- A pod on the right side of a robot's chest that houses a loudspeaker and shapes the shoulder.
- Datum: the floor under the drive axle. Sizes are given as distance ahead, height, and distance from the robot's middle.
- The pod is fixed to the rear body skin, a curved surface supplied as data: it lies about 153 mm from the middle at its front end, and falls away to about 116 mm at the pod's rear edge. Screws come from inside that skin at 140 ahead, 1,160 high, and at 152 ahead, 1,020 high.
- The rear skin ends 170 ahead. The front skin beyond it, at most 153 mm from the middle, must come off forward with the pod in place.
- Speaker: 50 mm in diameter, 14 mm deep, facing sideways, at 106 ahead, 1,134 high. Its lead comes through the skin 40 mm lower.
- A perforated cover plate, 1.5 mm thick, lies over the speaker and has one screw, at 142 ahead, 1,076 high.
- Load: the 45 g speaker and passing elbows.
- 100 a year.

The back of this pod must fit a curved skin, and its inside needs bosses for screws from both sides. It is printed in PA12 powder, smoothed and painted.

The outline is a teardrop: an arc of 62 mm radius round the speaker, drawn down and forward to one of 36 mm. The outer face stands 171 mm from the robot's middle, and its edge is rounded by 7 mm for elbows. The side walls are 3 mm thick. A recess 1.5 mm deep sets the cover plate flush, and 2 mm of wall remains behind it to carry the speaker, with a 44 mm opening for the sound.

Two 10 mm bosses reach the rear skin and take tapping screws from inside, so these two don't show. The pod's tip overlaps the front skin. There its inner side is cut back to 154 mm from the middle, and the front skin slides out beneath it.

The model, in build123d:

```python
"""Right shoulder."""

import math
from bisect import bisect
from functools import cache
from itertools import accumulate
from build123d import *

UP, DOWN, FRONT, REAR, LEFT, RIGHT = (Vector(v) for v in ((0, 0, 1), (0, 0, -1), (0, -1, 0), (0, 1, 0), (1, 0, 0), (-1, 0, 0)))
HANGING = (Align.CENTER, Align.CENTER, Align.MAX)
TAPPING_HOLE = 2.3  # for 2.9 mm tapping screws
BOND = 0.1  # gap between the pod and the rear skin
BODY = [(262, 131, -378, -14, 2.2, 2.2, 2.6), (325, 131, -372, -14, 2.2, 2.2, 2.6), (405, 128, -333, -14, 2.3, 2.3, 2.6), (500, 126, -319, -14, 2.3, 2.3, 2.6),
        (640, 126, -318, -14, 2.4, 2.4, 2.6), (755, 132, -323, -14, 2.8, 2.8, 2.6), (830, 146, -337, -14, 4, 4, 2.7), (860, 153, -345, -14, 5.5, 5.5, 2.8),
        (888, 154, -338, -14, 6, 6, 2.8), (1000, 152, -290, -12, 6, 6, 3.2), (1120, 149, -238, -12, 6, 5, 3.5), (1185, 144, -209, -14, 6, 4, 3.5),
        (1228, 130, -192, -32, 6, 3, 3.5), (1228, 105, -184, -56, 6, 3, 3.5)]
SEAM_Y = -170
SEAM_PAST = 12
LEAN = 0.047
BODY_TOP = BODY[-1][0]
SHOULDER, SHOULDER_X, GRILLE_INSET, GRILLE_T = [(-106, 1134, 62), (-196, 934, 36)], 171, 13, 1.5
GRILLE_SCREW, SPEAKER_D = (-142, 1076), 50
SHOULDER_SCREWS = [(-140, 1160), (-152, 1020)]  # from inside the rear shell


def polar(r, angle):
    return r * math.cos(math.radians(angle)), r * math.sin(math.radians(angle))


def seat(point, way):
    """A place on a face, with z pointing out of it: where a hole starts and a screw's head bears."""
    way = Vector(way).normalized()
    across = LEFT if abs(way.X) < 0.9 else REAR
    return Plane(Vector(point), x_dir=across - way * across.dot(way), z_dir=way).location


def seats(points, level, way=UP):
    """Seats on a face square to an axis; the points give the other two coordinates."""
    k = max(range(3), key=lambda i: abs(tuple(way)[i]))
    return [seat((*p[:k], level, *p[k:]), way) for p in points]


def deeper(places, depth):
    return [p * Pos(0, 0, -depth) for p in places]


def drill(places, d, depth):
    with Locations(*places):
        Cylinder(d / 2, depth, align=HANGING, mode=Mode.SUBTRACT)


def row_at(rows, s):
    """The section at s on the smooth curve that the control rows lead."""
    k = min(int(s), len(rows) - 3)
    t, (a, b, c) = s - k, rows[k:k + 3]
    start = a if k == 0 else [(p + q) / 2 for p, q in zip(a, b)]
    end = c if k == len(rows) - 3 else [(p + q) / 2 for p, q in zip(b, c)]
    return [(1 - t) ** 2 * p + 2 * t * (1 - t) * q + t * t * r for p, q, r in zip(start, b, end)]


def fullness(turn, across, along):
    """A point of the unit outline |x|^across + |y|^along = 1, at turn from +y."""
    x, y, r = math.sin(turn), math.cos(turn), 1.2
    for _ in range(7):
        u, v = abs(r * x) ** across, abs(r * y) ** along
        r -= r * (u + v - 1) / (across * u + along * v)
    return r * x, r * y


def body_point(row, turn):
    """Each half starts a little beyond the seam, and leans in from there for draft."""
    z, half, front, back, across, along, behind = row
    x, y = fullness(turn, *((behind, behind) if math.cos(turn) > 0 else (across, along)))
    start = SEAM_Y - math.copysign(SEAM_PAST, y)
    depth = abs(y * ((back if y > 0 else front) - start))
    return Vector((half - LEAN * depth) * x, start + math.copysign(depth, y), z)


def sections(rows, point, turns, wall, step):
    """Rings of points, wall inside the skin, at even steps that grow shorter where the skin turns."""
    fine = [k / 40 for k in range(40 * (len(rows) - 2) + 1)]
    line = [point(row_at(rows, s), turns[len(turns) // 2]) for s in fine]
    ways = [b - a for a, b in zip(line, line[1:])]
    run = [0, *accumulate(b.length / step + a.get_angle(b) / 16 for a, b in zip([ways[0], *ways], ways))]
    count, rings = round(run[-1]), []
    for i in range(count + 1):
        k = min(bisect(run, far := run[-1] * i / count), len(run) - 1)
        s = fine[k - 1] + (far - run[k - 1]) / (run[k] - run[k - 1]) / 40
        row, above, ring = row_at(rows, s), row_at(rows, s + 1e-4), []
        for turn in turns:
            p = point(row, turn)
            p -= (point(above, turn) - p).normalized().cross((point(row, turn + 1e-4) - p).normalized()).normalized() * wall
            ring.append(Vector(p.X, p.Y, row[0] - wall * (i == count)) if i in (0, count) else p)
        rings.append(ring)
    return rings


@cache
def body_half(side, wall):
    """The front (-1) or rear (1) half of the body. The rear's top falls away from the seam, for draft."""
    rings = sections(BODY, body_point, [math.pi * ((side < 0) + 0.999 * (k / 28 - 0.5)) for k in range(29)], wall, 24)
    rings = [[p - UP * (LEAN * (p.Y - SEAM_Y) * (side > 0) * (p.Z - BODY[0][0]) / (BODY_TOP - BODY[0][0])) for p in ring] for ring in rings]
    return Solid.make_loft([Wire([Edge.make_spline(ring, parameters=list(range(29))), Edge.make_line(ring[-1], ring[0])]) for ring in rings])


def on_skin(skin, inside, way):
    """The seat where a line from a point inside leaves a skin."""
    point, normal = max(skin.find_intersection_points(Axis(Vector(inside), way)), key=lambda hit: hit[0].dot(way))
    return seat(point, normal if normal.dot(way) > 0 else -normal)


@cache
def shoulder_screws(side):
    return [on_skin(body_half(1, 0), (0, y, z), LEFT * side) for y, z in SHOULDER_SCREWS]


def teardrop(inset):
    (y1, z1, r1), (y2, z2, r2) = SHOULDER
    along = math.degrees(math.atan2(z1 - z2, y1 - y2))
    spread = 90 + math.degrees(math.asin((r1 - r2) / math.hypot(y1 - y2, z1 - z2)))
    top = [Vector(y1, z1) + polar(r1 - inset, along + turn) for turn in (-spread, 0, spread)]
    low = [Vector(y2, z2) + polar(r2 - inset, along + turn) for turn in (spread, 180, -spread)]
    with BuildSketch() as outline:
        with BuildLine():
            ThreePointArc(*top)
            Line(top[2], low[0])
            ThreePointArc(*low)
            Line(low[2], top[0])
        make_face()
    return outline.face()


SPEAKER_X = SHOULDER_X - GRILLE_T - 2


@cache
def make_left_shoulder():
    face = Plane.YZ.offset(SHOULDER_X)
    with BuildPart() as pod:
        extrude(face * teardrop(0), 62, dir=RIGHT)
        fillet(pod.faces().sort_by(Axis.X)[-1].edges(), 7)
        extrude(face.offset(-GRILLE_T - 2) * teardrop(10), 4, dir=RIGHT, mode=Mode.SUBTRACT)
        extrude(face.offset(-6) * teardrop(3), 60, dir=RIGHT, mode=Mode.SUBTRACT)
        extrude(face * teardrop(GRILLE_INSET), GRILLE_T, dir=RIGHT, mode=Mode.SUBTRACT)
        with Locations(*seats([GRILLE_SCREW], SPEAKER_X, LEFT)):
            Cylinder(4.5, 9, align=HANGING)
        with Locations(*seats(SHOULDER_SCREWS, SPEAKER_X, LEFT)):
            Cylinder(5, 30, align=HANGING)
        drill(seats([GRILLE_SCREW], SHOULDER_X, LEFT), TAPPING_HOLE, 14)
        drill(deeper(shoulder_screws(1), -9), TAPPING_HOLE, 10)
        drill(seats([SHOULDER[0][:2]], SHOULDER_X, LEFT), SPEAKER_D - 6, 6)
        with Locations((0, SEAM_Y - 2, SHOULDER[1][1])):
            Box(2 * BODY[8][1], 100, 600, align=(Align.CENTER, Align.MAX, Align.CENTER), mode=Mode.SUBTRACT)
        add(body_half(1, -BOND), mode=Mode.SUBTRACT)
    return pod.part


with BuildPart() as pod:
    add(mirror(make_left_shoulder(), Plane.YZ, mode=Mode.PRIVATE))

result = pod.part
```
